Each side of a pipe crawler needs a bearing point for its folding lifting handle: two a crawler, 400 a year. Datum: the upper edge of the box's side plate, at mid-length, on its outer face.

- Handle pivot: an M6 bolt, 18 mm above the edge. Its locknut, 10 mm across flats, sits on the inner side, above the box.
- The side plate has four M4 threads, 13 mm to each side of the middle, at 18.5 and 45.5 mm below the edge.
- One M3 screw of the side plate, 4.5 mm below the edge at mid-length, must stay reachable with its hex key.
- The handle's strip runs with its middle 5.6 mm outside the datum face.
- Load: the crawler's 108 N. If the hook slides to one end, one side takes it all, in any direction of the handle's swing.
- Constant wet, with grit and rubbing washers.

Pivot and threads lie in one plane, so a flat plate is enough and needs no bend. I laser-cut it from 2.5 mm stainless 304, which keeps its surface under the rubbing washers where a coating would wear off.

The plate is 36 mm wide and 79 mm high, from 51 mm below the edge to 28 mm above it. The top corners are rounded to 15 mm, because hands come near them, and the bottom ones to 5 mm.

A 10 mm hole lies over the side plate's screw and lets the key through. It is also the narrowest section. The handle pulls 4.35 mm outside the plate's middle, so 108 N bends it there with 108 x 4.35 / 27 = 17 MPa.

With the pull level, 108 N acts 50 mm above the middle of the four screws. The most loaded one then carries about 93 N in shear, which is little for an M4.

The model, in CadQuery:

```python
"""Bail bracket. Inner face on z = 0, pivot at the origin."""

import cadquery as cq

CLEAR = {2.5: 2.9, 3: 3.4, 4: 4.5, 5: 5.5, 6: 6.6}  # ISO 273 clearance holes
BOX_H = 105
BELLY = 64
DECK_Z = BELLY + BOX_H
SIDE_INSET = 4.5
PIVOT_Z = 187
LUG_W, LUG_T, LUG_TOP_Z, LUG_BOTTOM_Z, LUG_TOP_R, LUG_R, LUG_ACCESS_D = 36, 2.5, 197, 118, 15, 5, 10
LUG_SCREWS = [(x, z) for x in (-13, 13) for z in (123.5, 150.5)]


top, bottom = LUG_TOP_Z - PIVOT_Z, LUG_BOTTOM_Z - PIVOT_Z
lug = (
    cq.Workplane("XY", origin=(0, bottom, 0))
    .box(LUG_W, top - bottom, LUG_T, centered=(True, False, False))
    .edges("|Z").edges("<Y").fillet(LUG_R)
    .edges("|Z").edges(">Y").fillet(LUG_TOP_R)
    .faces(">Z").workplane(origin=(0, 0, LUG_T))
    .hole(CLEAR[6])
    .pushPoints([(0, DECK_Z - SIDE_INSET - PIVOT_Z)])  # lets a key reach the side screw
    .hole(LUG_ACCESS_D)
    .pushPoints([(x, z - PIVOT_Z) for x, z in LUG_SCREWS])
    .hole(CLEAR[4])
)

result = lug
```
